Under a robot's camera hangs a slim rod with a small electromagnet at its tip. Please design what holds the rod to the camera; 3,000 a year.

Datum: the centre of the camera's lower face. The face has two M4 threads at x = ±18 mm, and a hole and a slot for 3 mm dowels at x = ±28 mm. The lens is 12 mm across, centred at y = −17 mm, and must see past the holder. A ring light, 6 mm thick, hangs 10 mm below the face, with a 50 mm opening, on stand-offs at (±17.5, ±33).

The rod is 9 mm across at its top and stands on the datum's axis. It must come out without turning, because the magnet's lead runs up through it. The lead leaves toward +y, and its plug needs a 7.5 mm passage.

The tip is 134 mm below the face and may be pushed sideways with 50 N. Avoid stray reflections.

The space between lens and light decides the shape: a flat bar against the camera, with a boss reaching down through the light's opening. It is milled from 6061-T6 bar on both sides and anodised black against reflections.

The bar is 68 × 20 × 5 mm with round ends. Half its width is 10 mm, and the lens starts at 11, so neither bar nor boss covers it. At 5 mm thick it fits above the light.

The boss is 18 mm across and ends 21 mm below the face. Its 9 mm bore holds 15 mm of the rod, and an M4 set screw from the side clamps it, so the rod never turns. Above it, a 7.5 mm eye passes the plug, and a groove 5 wide and 3.5 deep leads the cable to +y. The plug does not pass the groove, and the set screw, 13.5 mm below the face, lies behind the light. To change the rod, take off the light, then the holder with the rod in it, and only then loosen the set screw.

Two countersunk M4 screws hold the bar, and press-fitted dowels locate it. A 50 N push at the tip makes 6.7 N m; over the bar's 10 mm half-width that is about 340 N per screw.

The part in build123d (millimetres):

```python
"""Rod holder. Screwed and dowelled to the camera's face. The magnet's plug passes its eye, and the lead lies in its groove."""

import math
from functools import cache
from build123d import *

CLEAR = {3: 3.4, 4: 4.5, 5: 5.5, 6: 6.6, 8: 8.5, 12: 13}
SUNK_HEAD = 2.24  # ISO 10642: head diameter over thread diameter
LEAD = 0.5  # lead-in chamfers
SLIP = 0.02
PRESS = 0.015
CAMERA_PIN = (3, 8)
ROD_R = 4.5
ROD_TOP = -6
ROD_SCREW = (4, 5)
ROD_BAR, ROD_BAR_SCREWS, ROD_PIN_AT = (68, 20, 5), 36, 28  # the rod's holder on the camera's face
ROD_BOSS = (9, -21)
LEAD_GROOVE = (5, 3.5)
LEAD_EYE = 7.5
DOWN = (Align.CENTER, Align.CENTER, Align.MAX)
FLIP = Rot(180, 0, 0)


def polar(radius, angle):
    return radius * math.cos(math.radians(angle)), radius * math.sin(math.radians(angle))


def circle_of(radius, count, start=None):
    """Evenly spaced points; the first lies half a step from +x unless start is given."""
    return [polar(radius, (180 / count if start is None else start) + k * 360 / count) for k in range(count)]


def section(points, blend_level=None, blend=2):
    """A half section of (radius, height) points, to be revolved about z. A third number blends that corner; so may all corners at one level be."""
    with BuildSketch(Plane.XZ) as sketch:
        Polygon(*(p[:2] for p in points), align=None)
        for r, z, radius in (p for p in points if len(p) == 3):
            fillet(sketch.vertices().sort_by_distance((r, z))[0], radius)
        if blend_level is not None:
            fillet([v for v in sketch.vertices() if abs(v.Y - blend_level) < 0.01], blend)
    return sketch.sketch


def to_axis(points):
    return [(0, points[0][1]), *points, (0, points[-1][1])]


def turned(points):
    with BuildPart() as part:
        revolve(section(points), Axis.Z)
    return part.part


@cache
def countersunk(d, depth):
    """A clearance hole for a countersunk head whose top lies at z = 0."""
    head, hole = SUNK_HEAD * d / 2, CLEAR[d] / 2
    return turned(to_axis([(head + 1.3, 1.3), (hole, hole - head), (hole, -depth)]))


def at_height(points, z):
    return [Pos(x, y, z) for x, y in points]


def outward(radius, z, angle=0):
    """A place on a cylinder about z; its own z points outward."""
    return Rot(0, 0, angle) * Pos(radius, 0, z) * Rot(0, 90, 0)


def rod_bar_points():
    return circle_of(ROD_BAR_SCREWS / 2, 2, 0)


def rod_pin_points():
    return circle_of(ROD_PIN_AT, 2, 0)


def rod_bar_plan():
    with BuildSketch() as sketch:
        SlotOverall(*ROD_BAR[:2])
    return sketch.sketch


ROD_SCREW_PLACE = outward(ROD_R - SLIP + ROD_SCREW[1], (ROD_BOSS[1] + ROD_TOP) / 2, 90)

boss_r, boss_end = ROD_BOSS
with BuildPart() as part:
    extrude(rod_bar_plan(), amount=-ROD_BAR[2])
    Cylinder(boss_r, -boss_end, align=DOWN)
    revolve(section(to_axis([(ROD_R + LEAD, boss_end), (ROD_R, boss_end + LEAD), (ROD_R, ROD_TOP), (LEAD_EYE / 2, ROD_TOP), (LEAD_EYE / 2, 0)])), Axis.Z, mode=Mode.SUBTRACT)
    Box(LEAD_GROOVE[0], ROD_BAR[1], LEAD_GROOVE[1], align=(Align.CENTER, Align.MIN, Align.MAX), mode=Mode.SUBTRACT)
    with Locations(*(place * FLIP for place in at_height(rod_bar_points(), -ROD_BAR[2]))):
        add(countersunk(4, 6), mode=Mode.SUBTRACT)
    with Locations(*rod_pin_points()):
        Hole(CAMERA_PIN[0] / 2 - PRESS)
    with Locations(ROD_SCREW_PLACE):
        Cylinder(ROD_SCREW[0] / 2, 2 * ROD_SCREW[1] + 2, mode=Mode.SUBTRACT)

result = part.part
```
